In a lifting clamp a steel pin, 20 mm in diameter, slides across a slot to hold an eye plate. This bush guides it in the cheek on the driven side.

Datum: the cheek's outer face; depth counts toward the slot.
- Cheek: 35 mm thick, bored 30 mm right through.
- A grease hole reaches the bore 14 mm deep.
- Outside the cheek, a tubular case with a 36 mm bore must be centred on the pin's axis.
- A coil spring, 34.5 mm outside and 29.3 inside, pushes toward the cheek with 173 N and needs a seat.
- Load: 32 kN on the pin, of which up to 20 kN reach this bush when the plate sits to one side.
- The pin slides 45 mm at each release. Its tip then stands 33.5 mm deep, still in the bush.
- Concrete dust and water come in from the slot. The eye plate must not rub on the bush.
- 50 a year.

Dust, sliding and 20 kN call for a hard bore in a tough body: 16MnCr5, turned, case-hardened and ground. Over about 29 mm of plain bore the pressure is 20,000/(20 × 29) = 34 MPa.

The body is 0.04 mm over the cheek's bore and is pressed in. It is 34.5 mm long, so it ends 0.5 mm short of the slot, out of the plate's way. The bore is 20.1 mm.

A rim 3 mm thick stops it at the outer face. At 35.8 mm in diameter it centres the case, and its face seats the spring. An undercut behind the rim lets the grinding wheel run out.

Near the slot a groove of 23.4 x 2.7 mm takes a 20 x 2 O-ring, squeezed by 15% on the pin. It wipes dust off and keeps grease in. Grooves inside and outside at 14 mm depth, joined by a 2.5 mm hole, bring the grease to the pin whichever way the bush is turned.

The model, in build123d:

```python
"""Pin bush. Its rim centres the spring case and seats the spring; the wiper at its other end keeps the grit out and the grease in.
The cheek's outer face lies at z = 0, and the slot toward -z."""

import math
from collections import namedtuple
from build123d import *

PITCH = {3: 0.5, 4: 0.7, 5: 0.8, 6: 1, 8: 1.25, 12: 1.5, 16: 1.5}
LEAD_IN, PRESS = 0.5, 0.02
CHEEK = 35
BUSH_D = 30
BUSH_BORE = 20.1
BUSH_RIM = 3
WIPER_D, WIPER_W, WIPER_IN, WIPER_R, WIPER_LIP = 23.4, 2.7, 2, 0.6, 20.6  # groove for O-ring 20 x 2, at the slot
GREASE_IN, GREASE_W, GREASE_DEEP = 14, 3, 0.7
HEAD_D = 35.8


def sin(a):
    return math.sin(math.radians(a))


def tan(a):
    return math.tan(math.radians(a))


Bore = namedtuple("Bore", "at along d depth kind through", defaults=("drill", False))  # kind: drill, flat, tap, ream or seat


def outline(corners):
    """A face from corners (x, y) or (x, y, radius)."""
    points, ends, edges = [Vector(*c[:2]) for c in corners], [], []
    for k, (p, c) in enumerate(zip(points, corners)):
        a, b = (points[k - 1] - p).normalized(), (points[(k + 1) % len(points)] - p).normalized()
        r, half = c[2] if len(c) > 2 else 0, a.get_angle(b) / 2
        ends.append((p + a * (r / tan(half)), p + (a + b).normalized() * (r / sin(half) - r), p + b * (r / tan(half))) if r else (p, None, p))
    for (first, middle, last), following in zip(ends, ends[1:] + ends[:1]):
        if middle is not None:
            edges.append(Edge.make_three_point_arc(first, middle, last))
        if (following[0] - last).length > 1e-6:
            edges.append(Edge.make_line(last, following[0]))
    face = Face(Wire(edges))
    return face if face.normal_at().Z > 0 else -face


def drill(holes):
    """Cuts holes. A blind thread has three pitches of core hole under it, a blind reamed hole 1; seats have a lead-in."""
    for h in holes:
        r, core = h.d / 2, (h.d - PITCH[h.d]) / 2 if h.kind == "tap" else h.d / 2
        wall = [(r + LEAD_IN, 0), (r, LEAD_IN)] if h.kind == "seat" else [(r, 0)]
        wall += [(r, h.depth)]
        if h.kind == "tap" and not h.through:
            wall += [(core, h.depth), (core, h.depth + 3 * PITCH[h.d])]
        if h.kind == "ream" and not h.through:
            wall += [(r - 0.1, h.depth), (r - 0.1, h.depth + 1)]
        point = 0 if h.through or h.kind in ("flat", "seat") else core / tan(59)
        section = Plane.XZ * outline([(0, 0), *wall, (0, wall[-1][1] + point)])
        add(Plane(h.at, z_dir=h.along) * Solid.revolve(section, 360, Axis.Z), mode=Mode.SUBTRACT)


def turned(profile, axis=Axis.Z):
    """Revolves corners (radius, length along the axis)."""
    revolve((Plane.XZ if axis == Axis.Z else Plane.ZX) * outline(profile), axis)


BUSH_L = CHEEK - 0.5
BUSH_OUTSIDE = [(BUSH_D / 2 - 0.5, -BUSH_L), (BUSH_D / 2 + PRESS, -BUSH_L + 1.5), (BUSH_D / 2 + PRESS, -3), (BUSH_D / 2 - 0.3, -1.8), (BUSH_D / 2 - 0.3, 0, 0.6),  # undercut DIN 509 E
                (HEAD_D / 2, 0), (HEAD_D / 2, BUSH_RIM - LEAD_IN), (HEAD_D / 2 - LEAD_IN, BUSH_RIM)]
BUSH_INSIDE = [(BUSH_BORE / 2 + 1, BUSH_RIM), (BUSH_BORE / 2, BUSH_RIM - 1), (BUSH_BORE / 2, WIPER_IN + 2 - BUSH_L), (WIPER_LIP / 2, WIPER_IN + 0.8 - BUSH_L), (WIPER_LIP / 2, -BUSH_L)]
WIPER_Z = (WIPER_IN - BUSH_L, WIPER_IN + WIPER_W - BUSH_L)
BUSH_GREASE_HOLE = Bore((BUSH_D / 2, 0, -GREASE_IN), (-1, 0, 0), 2.5, (BUSH_D - BUSH_BORE) / 2, "drill", True)

with BuildPart() as part:
    turned(BUSH_OUTSIDE + BUSH_INSIDE)
    with BuildSketch(Plane.XZ):
        add(outline([(0, WIPER_Z[0]), *[(WIPER_D / 2, z, WIPER_R) for z in WIPER_Z], (0, WIPER_Z[1])]))
        with Locations((BUSH_BORE / 2, -GREASE_IN), (BUSH_D / 2, -GREASE_IN)):
            Rectangle(2 * GREASE_DEEP, GREASE_W)
    revolve(axis=Axis.Z, mode=Mode.SUBTRACT)
    drill([BUSH_GREASE_HOLE])

result = part.part
```
